The frame of a hydraulic paving clamp has a low tower, and the clamp hangs from two upright plates on top of it. This part closes the tower and joins those plates to it.
- Two upright frames, 5 mm thick, stand 122 mm to either side of the tower's middle.
- Each frame has a flat top edge 208 mm wide. From its ends the shoulders fall outward at about 47 degrees.
- The two hanging plates are 6 mm thick and 63 mm apart inside. Their feet run from 160 mm on the bed side of the middle to 130 mm on the machine side.
- Clamp and load pull up on these plates with 7 kN, and sway fore and aft.
- All joints are permanent. The part lives outdoors.
- 300 a year.

Both hanging plates cross both frames, so most of their pull passes straight into the frames. The roof has to tie the four together and keep them square. A 4 mm sheet of S355, laser-cut and folded, is enough for that.

It is 290 mm long, the full length of the hanging plates' feet. The flat crown lies on the frames' top edges. Two flanges, bent down at about 46 degrees, run beside the shoulders and stiffen the sheet along its length, which a flat plate would lack. They stand 3 to 3.5 mm clear of the shoulders, too far for a small fillet, so the frames are welded to the crown alone, with a fillet of 3 mm throat on both sides. That is enough: if one of the four crossings took half of the 7 kN on 20 mm of its welds, 2 x 20 x 3 = 120 mm² would see 29 MPa, and such welds in S355 bear well over 100 MPa.

A window of 110 x 70 mm opens the middle of the crown. Its edges end under the hanging plates, whose outer faces still stand on sheet and can be welded all along. After welding the roof is zinc plated with the frame.

CAD program (build123d, mm):

```python
"""Tower roof. x runs across the tower, y up from the crown's top face, and z toward the machine side.
The origin is the middle of the roof's length, 15 mm to the bed side of the tower's middle."""

import math
from build123d import *

ROOF_T = 4
ROOF_X = (-160, 130)


def corner_edges(points, closed):
    """Lines through the points, each (place, radius), with a tangent arc at every corner that has a radius."""
    ends, arcs = [], []
    for k, (p, r) in enumerate(points):
        if r and (closed or 0 < k < len(points) - 1):
            a, b = (points[k - 1][0] - p).normalized(), (points[(k + 1) % len(points)][0] - p).normalized()
            half = math.radians(a.get_angle(b)) / 2
            ends.append((p + a * r / math.tan(half), p + b * r / math.tan(half)))
            arcs.append(Edge.make_three_point_arc(ends[-1][0], p + (a + b).normalized() * (r / math.sin(half) - r), ends[-1][1]))
        else:
            ends.append((p, p))
            arcs.append(None)
    edges = []
    for k, arc in enumerate(arcs):
        edges += [arc] if arc else []
        start = ends[(k + 1) % len(ends)][0]
        if (closed or k < len(ends) - 1) and (start - ends[k][1]).length > 1e-6:
            edges.append(Edge.make_line(ends[k][1], start))
    return edges


def upward(edges):
    face = Face(Wire(edges))
    return face if face.normal_at().Z > 0 else -face


def outline(*points):
    """A face from its corners, (x, y) or (x, y, corner radius)."""
    return upward(corner_edges([(Vector(p[0], p[1]), p[2] if len(p) > 2 else 0) for p in points], True))


def folded(points, t, r):
    """The section of a folded sheet from the corners of its middle line, with the inside bend radius r."""
    ways = [(Vector(*b) - Vector(*a)).normalized() for a, b in zip(points, points[1:])]
    left, right = [], []
    for p, a, b in zip(points, ways[:1] + ways, ways + ways[-1:]):
        across = Vector(-a.Y - b.Y, a.X + b.X) * (t / 2 / (1 + a.dot(b)))
        turn = a.cross(b).Z
        radii = (0, 0) if abs(turn) < 1e-9 else (r, r + t) if turn > 0 else (r + t, r)
        left.append((p[0] + across.X, p[1] + across.Y, radii[0]))
        right.append((p[0] - across.X, p[1] - across.Y, radii[1]))
    return outline(*left, *reversed(right))


with BuildPart() as part:
    extrude(folded([(-134, -28), (-109, -ROOF_T / 2), (109, -ROOF_T / 2), (134, -28)], ROOF_T, ROOF_T), (ROOF_X[1] - ROOF_X[0]) / 2, both=True)
    with BuildSketch(Plane.XZ):
        SlotOverall(110, 70, rotation=90)
    extrude(amount=ROOF_T, mode=Mode.SUBTRACT)

result = part.part
```
